- Insulates the coils from the iron inside one stator slot of a 480 V servo motor.
- Stack: 35 mm long, nine slots. Sizes are from the motor axis, along the centre line of each tooth beside the slot.
- Tooth: 6 mm wide, flanks from 16.3 to 26.5 mm. The slot's floor leaves each flank at 26.5 mm and runs out to 7.5 mm from the tooth's centre line. Corners R0.5.
- Opening toward the rotor: 2.2 mm between lips that start 15.8 mm out, measured along the slot's own middle line. It must stay free for 0.425 mm wire.
- After winding, a moulded wedge slides in lengthwise and shuts the opening from inside. Its head lies on the liner's turned-in edges with 0.15 mm of play, and keeps the wire at least 17.8 mm out.
- Moulded end rings lie on both stack faces, with 3 mm thick plates that follow the slot outline.
- At least 3 mm of surface from wire to iron at the slot's ends and at its opening.
- Class F winding, 155 °C, resin impregnated.
- 90,000 a year.

The space is a thin lining in a slot that must still hold 134 turns on each tooth, so I use film and not a moulding. PPSU film 0.25 mm thick suits 155 °C; its behaviour in the impregnating resin is to be tested.

The blank is cut on a steel-rule die and folded hot. It follows both tooth flanks and the floor, and turns in under the tooth tips as far as the lips. Its edges lean in by 0.08 mm a side, which leaves 2.04 mm of the opening for the wire.

Film alone is not enough at the opening: wire at a lip would have only the film's 0.25 mm edge between it and the iron. The wedge holds the wire back at 17.8 mm. From there the way to the iron is 1.25 mm along the flank, 1.6 mm under the tip and 0.25 mm over the film's edge, 3.1 mm in all. So the wedges must be in before the winding sees any voltage.

The liner is 41 mm long and stands 3 mm out of each end of the stack. That gives the surface distance to the iron, and brings its edges level with the end rings' plates.

The part in build123d (millimetres):

```python
"""Slot liner.

Z is the motor's axis and +X the slot's middle line, 20 degrees from the centre line of either tooth.
z = 0 is the liner's end, 3 mm outside the stack's face.
"""

from math import atan2, cos, degrees, hypot, radians, sin
from build123d import *

SHEET_T = 0.5
SHEETS = 70
STACK_L = SHEETS * SHEET_T
STATOR_BORE = 30
TEETH = 9
TOOTH_PITCH = 360 / TEETH
TOOTH_W, TOOTH_X, YOKE_X, YOKE_Y = 6, 16.3, 26.5, 7.5
SLOT_GAP, TIP_T, SLOT_R = 2.2, 0.8, 0.5
LINER_T, LINER_OVER = 0.25, 3


def polar(r, angle):
    return r * cos(radians(angle)), r * sin(radians(angle))


def turned_by(point, angle):
    return polar(hypot(*point[:2]), degrees(atan2(point[1], point[0])) + angle) + tuple(point[2:])


TIP = (STATOR_BORE / 2 + TIP_T, -SLOT_GAP / 2)
SLOT_WALL = [turned_by(p, -TOOTH_PITCH / 2) for p in ((TOOTH_X, TOOTH_W / 2), (YOKE_X, TOOTH_W / 2), (YOKE_X, YOKE_Y))]


def both_walls(side):
    return side + [(x, -y, *rest) for x, y, *rest in side[::-1]]


LINER = both_walls([TIP, *SLOT_WALL])

with BuildPart() as liner:
    with BuildSketch():
        with BuildLine():
            FilletPolyline(*LINER, radius=SLOT_R)
            offset(amount=LINER_T, side=Side.LEFT)
        make_face()
    extrude(amount=STACK_L + 2 * LINER_OVER, dir=(0, 0, 1))

result = liner.part
```
